Each wheel of an outdoor robot throws water and grit at the gap between the steel frame and the plastic body. This part lines the wheel arch and closes that gap.

Datum: the arch's centre, on the outer face of the frame's side plate.
- The side plate is 4 mm S235. It backs the whole arch above the centre; toward the robot's end its edge is an arc of 156 mm radius.
- The tyre is 280 mm across. Its axle lies 26 mm below the centre and rises 20 mm; it also shifts up to 1.4 mm fore and aft.
- The body's inner face stands 71 mm out at centre height, and leans 3° toward the frame going up.
- A sponge strip on the part's outer edge seals against that face, and needs a gap of 6.5 mm.
- The same part has to fit all four arches: 480 a year.

At full rise the tyre's top is 134 mm above the arch's centre. A half circle of 154 mm inside radius leaves 20 mm there and over 12 mm fore and aft. Straight legs carry it 20 mm below the centre.

It is 1 mm S235, which rolls easily and welds to the side plate. Above the centre the plate reaches at least 1 mm outside it, as a ledge for the weld.

The outer edge follows the body's lean, so that the sponge is squeezed evenly. The part is 64.5 mm wide at centre height, about 56 mm at the top and 65.5 mm at the feet. The laser cuts this curve into the flat strip, and rolling then gives the half circle. The shape is symmetric fore and aft, so one part turned round serves both sides.

The model, in CadQuery:

```python
"""Mudguard. Lines a wheel arch; its outer edge leans with the fender."""

import math
import cadquery as cq

WALL = 3
FENDER_X = 309
FENDER_LEAN = 3
PLATE_T = 4
SIDE_X = 231
SPLASH_T, MUDGUARD_R, MUDGUARD_LEG = 1, 154, 20
SPONGE_GAP = 6.5
MUDGUARD_W = FENDER_X - WALL - SPONGE_GAP - SIDE_X - PLATE_T

outer_r = MUDGUARD_R + SPLASH_T
reach = 2 * outer_r
lean_x = reach * math.tan(math.radians(FENDER_LEAN))

# A round arch about the origin, on short straight legs
guard = (
    cq.Workplane("YZ")
    .moveTo(outer_r, -MUDGUARD_LEG)
    .lineTo(outer_r, 0)
    .threePointArc((0, outer_r), (-outer_r, 0))
    .lineTo(-outer_r, -MUDGUARD_LEG)
    .lineTo(-MUDGUARD_R, -MUDGUARD_LEG)
    .lineTo(-MUDGUARD_R, 0)
    .threePointArc((0, MUDGUARD_R), (MUDGUARD_R, 0))
    .lineTo(MUDGUARD_R, -MUDGUARD_LEG)
    .close()
    .extrude(2 * MUDGUARD_W)
)

# Everything beyond the leaning outer edge
beyond_edge = (
    cq.Workplane("XZ")
    .polyline(
        [
            (MUDGUARD_W + lean_x, -reach),
            (3 * MUDGUARD_W, -reach),
            (3 * MUDGUARD_W, reach),
            (MUDGUARD_W - lean_x, reach),
        ]
    )
    .close()
    .extrude(reach, both=True)
)

result = guard.cut(beyond_edge)
```
